Between motor and chamber of a dry vane pump stands a wall that carries cylinder and shaft seal, and on which graphite vanes rub at up to 85 kPa of vacuum. Seen from the front, with shaft axis and shield face as datum: the motor's shield has a 27.99 mm pilot, 2 mm long and bored 24.4 mm to clear the seal, and three M5 threads at 34 mm radius, one at the top; an 11.95 mm shaft with a 12 mm shim passes through, sealed by a ring of 22.1 × 5 mm; the rotor's back turns 8.03 mm ahead and needs 0.03 mm of clearance. The grey iron cylinder, 94 mm across, has its 50 mm bore centred 3 mm below the shaft, M6 screws 38 mm either side of that centre, and 5 mm dowels 27 mm left and up, and right and down, placed once the cylinder is adjusted; 3,000 a year.

The 0.03 mm behind the rotor governs this plate. It is 8 mm thick with both faces ground, and seals metal to metal, since a gasket would be thicker than the gap. Cast iron grows like the cylinder and takes a graphite film from the vanes. The plate is turned from bar, drilled and ground.

The pilot's seat is 2.2 mm deep, so the plate rests on the shield's face and not on the pilot. The seal's seat goes in 6 mm and leaves a 2 mm floor. Room air presses the seal against it with at most 0.085 × 267 mm² = 23 N. 

The M5 heads sink into counterbores 5.5 mm deep that stay 2.8 mm outside the cylinder's bore, so the chamber stays closed. 

The dowel holes start at 4.8 mm and are reamed to 5 mm together with the cylinder. The reamer stops at 7.5 mm, short of the shield.

The part in CadQuery (millimetres):

```python
"""Inner plate. The origin is the middle of the cylinder's bore, in the face toward the rotor:
3 mm below the shaft axis and 8 mm ahead of the shield's face. z points to the front, y up."""

import cadquery as cq

MOUNT_R, MOUNT_START, MOUNT_SINK = 34, 90, 5.5
PILOT_D = 28
PILOT_SINK = 2.2
SEAL_OD = 22
SEAL_SINK = 6
SHAFT_HOLE = 12.5
BORE_LEAD = 0.4
HEAD_D = 94
PLATE_L = 8
OFFSET = 3
SETTING_SCREWS = [(-38, 0), (38, 0)]
DOWELS = [(-27, 27), (27, -27)]
DOWEL_D = 5
DOWEL_IN = 7
DOWEL_DRILL, DOWEL_REAMED = DOWEL_D - 0.2, DOWEL_IN + 0.5  # the reamer stops short of the front shield


def rim(part, d, z):
    """The circular edges of diameter d at height z."""
    return part.edges("%CIRCLE").filter(
        lambda e: abs(2 * e.radius() - d) < 0.005 and abs(e.Center().z - z) < 0.005
    )


part = (
    cq.Workplane("XY")
    .circle(HEAD_D / 2)
    .extrude(-PLATE_L)
    .edges("%CIRCLE")
    .chamfer(0.5)
    .faces(">Z")
    .workplane(origin=(0, 0, 0))
    .pushPoints(SETTING_SCREWS)
    .hole(6)
    .faces(">Z")
    .workplane(origin=(0, 0, 0))
    .pushPoints(DOWELS)
    .cboreHole(DOWEL_DRILL, DOWEL_D, DOWEL_REAMED)
)

# seats of the shield's pilot and of the shaft seal
seats = cq.Workplane("XY", origin=(0, OFFSET, -PLATE_L))
part = part.cut(seats.circle(PILOT_D / 2).extrude(PILOT_SINK))
part = part.cut(seats.circle(SEAL_OD / 2).extrude(SEAL_SINK))
part = rim(part, PILOT_D, -PLATE_L).chamfer(BORE_LEAD)
part = rim(part, SEAL_OD, PILOT_SINK - PLATE_L).chamfer(BORE_LEAD)

# shaft hole and mounting screws
part = (
    part.faces(">Z")
    .workplane(origin=(0, OFFSET, 0))
    .hole(SHAFT_HOLE)
    .faces(">Z")
    .workplane(origin=(0, OFFSET, 0))
    .polarArray(MOUNT_R, MOUNT_START, 360, 3)
    .cboreHole(5.5, 9.5, MOUNT_SINK)
)

result = part
```
